A centrifuge's plastic rotor needs a core to sit on the motor shaft. Heights are from the shaft's end, upward positive.

- Shaft: 9.97 mm, tapering over its last 5 mm to 7.5 mm, with an M5 thread in its end.
- Cross pin in the shaft: 3 mm thick, 16 mm long, axis at −15.9 mm. It drives the rotor with about 0.1 N m.
- The motor's fixed bearing boss ends at −22.4 mm.
- An M5 × 12 screw with a 1 mm washer clamps the core from above at up to 3 N m. If the rotor is set down across the pin, this screw must not catch.
- The rotor is moulded round the core from −12.9 mm up, as a 22 mm sleeve that needs 2.5 mm of wall. It must not slide off.
- A tube lost at 5,000 rpm pulls 425 N sideways.
- Users take the rotor off to wash it with detergent or 70% ethanol.
- 3,000 a year.

Centring, driving and clamping each get their own surface. A cone matching the shaft's taper centres the hub, a slot takes the pin, and a 4 mm end wall takes the screw. That wall stays 0.6 mm off the shaft's end and the slot 0.5 mm off the pin, so only the cone seats.

At 3 N m the screw clamps with about 3 / (0.2 × 0.005) = 3,000 N. The 425 N side pull tries to climb the 14° cone with only 425 × tan 14° = 106 N.

The slot is 3.2 mm wide and 7.5 mm deep. Set down across the pin, the hub stands 7 mm high and the screw ends 0.6 mm short of the shaft. Lead-ins of 1.5 mm at bore and slot help the user find the seat.

Outside it is 16 mm, which leaves 3 mm of plastic. A groove 3 mm wide and 1.5 mm deep locks it endways. A straight knurl of 1 mm pitch, 16 mm over the crests and 0.5 mm deep, locks it against turning on the 11 mm above the groove. When the user holds the rotor to tighten the screw, all 3 N m passes from brass to plastic, and a smooth outside would leave that to shrink grip alone, which fades as the plastic creeps. At the teeth's mean radius of 7.75 mm it is 3 / 0.00775 = 387 N, on 50 × 0.5 × 11 = 275 mm² of flank: 1.4 MPa, which is little for the plastic.

Free-cutting brass suits turning and does not rust in the wash. The knurl is rolled before the hub is bored, so that it cannot squeeze the bore. The slot is milled afterwards.

The part in FreeCAD (millimetres):

```python
"""Hub. Its slot is so deep that the screw cannot reach the shaft while the hub stands on the drive pin.
z = 0 is the hub's lower end, 21.4 mm below the shaft's end once seated."""

import FreeCAD as App
import Part
from FreeCAD import Vector

HUB_D = 16
HUB_H = 26
HUB_WEB = 4
SHAFT_D = 10
HUB_GROOVE, DRIVE_SLOT = (13, 12, 15), (3.2, 7.5)  # diameter, from, to; width, depth
KNURL_TEETH, KNURL_DEPTH = 50, 0.5  # straight, 1 mm pitch; it keeps the hub from turning in the plastic
SEAT_D, SEAT_H, SEAT_GAP, HUB_CHAMFER = 7.5, 5, 0.6, 1.5  # the shaft ends in a cone that centres the hub


def hub_outline():
    d, low, high = HUB_GROOVE
    hub = Part.makeCylinder(HUB_D / 2, high)
    groove = Part.makeCylinder(HUB_D, high - low, Vector(0, 0, low))
    groove = groove.cut(Part.makeCylinder(d / 2, high - low, Vector(0, 0, low)))
    return hub.cut(groove).fuse(knurl(high))


def polygon_face(points):
    return Part.Face(Part.makePolygon(points + points[:1]))


def knurl(start):
    """The hub from the groove to its top, with the knurl's crests on HUB_D."""
    points = []
    for k in range(2 * KNURL_TEETH):  # crest and root by turns
        radius = HUB_D / 2 - k % 2 * KNURL_DEPTH
        points.append(App.Rotation(Vector(0, 0, 1), k * 180 / KNURL_TEETH).multVec(Vector(radius, 0, start)))
    return polygon_face(points).extrude(Vector(0, 0, HUB_H - start))


outline, r, floor = hub_outline(), SHAFT_D / 2, HUB_H - HUB_WEB

bore = polygon_face([Vector(x, 0, z) for x, z in (
    (0, 0), (r + HUB_CHAMFER, 0), (r, HUB_CHAMFER), (r, floor - SEAT_GAP - SEAT_H), (SEAT_D / 2, floor - SEAT_GAP), (SEAT_D / 2, floor),
    (2.75, floor), (2.75, HUB_H), (0, HUB_H))])
bore = bore.revolve(Vector(0, 0, 0), Vector(0, 0, 1), 360)

half, depth = DRIVE_SLOT[0] / 2, DRIVE_SLOT[1]
slot = polygon_face([Vector(-HUB_D, y, z) for y, z in (
    (-half - HUB_CHAMFER, 0), (half + HUB_CHAMFER, 0), (half, HUB_CHAMFER), (half, depth), (-half, depth), (-half, HUB_CHAMFER))])
slot = slot.extrude(Vector(2 * HUB_D, 0, 0))

result = outline.cut(bore).cut(slot)
Part.show(result)
```
